Number needed: 160 a year, two per laser cutting machine. Under each row of three hoppers run three slag pans. Suction in the hoppers must draw air through the cutting bed, not in over the pans' rims. Your part closes that gap to 2 mm or less without touching the pans, which slide forward under it.

Datum: y from the machine's front face, z from the floor, widths about the row's middle. The hoppers' flat floors have their underside at z = 335 and are 320 wide. Each has an outlet 290 wide and 697 long with 10 mm corners, centred at y = 510, 1310 and 2110. A chute ends the last outlet at y = 2325.

The pans are 360 wide, with rims at z = 331.5. They lie at y = 133.5 to 886.5, 933.5 to 1686.5 and 1733.5 to 2340.5. There is room from y = 70 to 2380. Hot slag and spent laser light pass through the outlets.

The hopper floors are 40 mm narrower than the pans, so on their own they leave a 20 mm strip open along each side. One flat sheet under all three floors covers it.

I make it of S235, 2 mm thick, laser-cut, welded up against the floors at z = 335. That leaves 1.5 mm over the rims. It is 380 mm wide, 10 mm past the pans on each side, and runs from y = 120 to 2345, past the first and last rims.

The three openings repeat the outlets, 290 mm wide with 10 mm corners, so the sheet adds no ledge to catch slag. The last is shortened to 563.5 mm, because the chute ends it at y = 2325. Between openings stay bridges 103 mm wide, which cover the 47 mm gaps between pans and lap each rim there by 28 mm.

The part in OpenSCAD (millimetres):

```openscad
// Drawer roof: the sheet over the slag pans, here called drawers.
// x = 0 is the row's middle and y runs from the machine's front face; z = 0 is the sheet's top face, 335 above the floor.

$fn = 96;

CROSS_W = 50;
BED_Y = 110;
TILE = 800;
SEAMS = [for (k = [0:3]) BED_Y + k * TILE];
ROWS = [for (i = [0:2]) SEAMS[i] + TILE / 2];
HOPPER_FLOOR = 320;
HOPPER_T = 1.5;
OUTLET_W = HOPPER_FLOOR - 30;
OUTLET_END = 2325;  // a chute in each rear hopper ends its outlet over the drawer
DRAWER_W = 360;
ROOF_W = DRAWER_W + 20;  // closes the drawers to the hoppers' suction
ROOF_T = 2;
ROOF_Y = [120, 2345];

HOPPER_L = TILE - CROSS_W - 2 * HOPPER_T;
OUTLET_L = HOPPER_L - 50;

eps = 0.01;

module rounded(w, h, r) {
    offset(r = r)
        square([w - 2 * r, h - 2 * r], center = true);
}

difference() {
    translate([-ROOF_W / 2, ROOF_Y[0], -ROOF_T])
        cube([ROOF_W, ROOF_Y[1] - ROOF_Y[0], ROOF_T]);

    for (y = ROWS) {
        front = y - OUTLET_L / 2;
        rear = min(y + OUTLET_L / 2, OUTLET_END);
        translate([0, (front + rear) / 2, -ROOF_T - eps])
            linear_extrude(ROOF_T + 2 * eps)
                rounded(OUTLET_W, rear - front, 10);
    }
}
```
